A Tr10 x 2 screw of stainless 304 raises the front of a wheelchair. Its thrust bearing takes the normal pull. When the wheel strikes a kerb, the load reverses and would push the screw off that bearing. This part has to stop it.

- It turns with the screw and must stay where it is set, with 0.1 mm of end float.
- It bears on the flange of a plain bush, 18 mm across with a 10 mm bore.
- It sits inside a guide tube of 20 mm bore.
- With the lift fully retracted, the travelling nut comes to 5.7 mm from the bush's flange.
- Load: 2 kN standing against a kerb, and an estimated 7.5 kN when a 40 mm kerb is struck at 1 m/s.
- Damp may reach it.

200 a year. The fitter sets it before the guide tube goes on.

The screw already has a thread, so the stop is a nut on that thread, set by turning. Of the 5.7 mm available, 0.1 is float. A height of 5 leaves 0.6 to the travelling nut.

At 7.5 kN the screw's thread shears where the nut's crests reach, 8 across, over about 0.63 of the height: π × 8 × 5 × 0.63 = 79 mm², or 95 MPa. A stainless 304 screw bears about 125 in shear. A height of 4, at 118 MPa, would hold with only 6% to spare on an estimated load, so the nut takes the 5 that the room allows.

The outside is 18, equal to the bush's flange and 1 mm clear of the tube all round. The face presses on about 159 mm², which gives 47 MPa on the bush.

An M2.5 set screw at mid-height locks it. The 4 mm wall gives that screw its full length of thread, and nothing stands out into the tube. The nut is turned from 303, which cuts freely and resists damp, then tapped Tr10 x 2. Its outer edges are broken by 0.3.

CAD program (CadQuery, mm):

```python
"""Thrust nut."""

import cadquery as cq

SCREW_D = 10
SCREW_FLANGE_D = 18
THRUST_NUT_H = 5
EDGE = 0.3
TAP = 2.5
TAP_DEPTH = (SCREW_FLANGE_D - SCREW_D) / 2 + 0.3

thrust_nut = (
    cq.Workplane("XY")
    .circle(SCREW_FLANGE_D / 2)
    .extrude(THRUST_NUT_H)
    .edges("%CIRCLE")
    .chamfer(EDGE)
    .faces(">Z")
    .workplane()
    .hole(SCREW_D)
)

thrust_nut_hole = (
    cq.Workplane("YZ", origin=(SCREW_FLANGE_D / 2, 0, THRUST_NUT_H / 2))
    .circle(TAP / 2)
    .extrude(-TAP_DEPTH)
)

result = thrust_nut.cut(thrust_nut_hole)
```
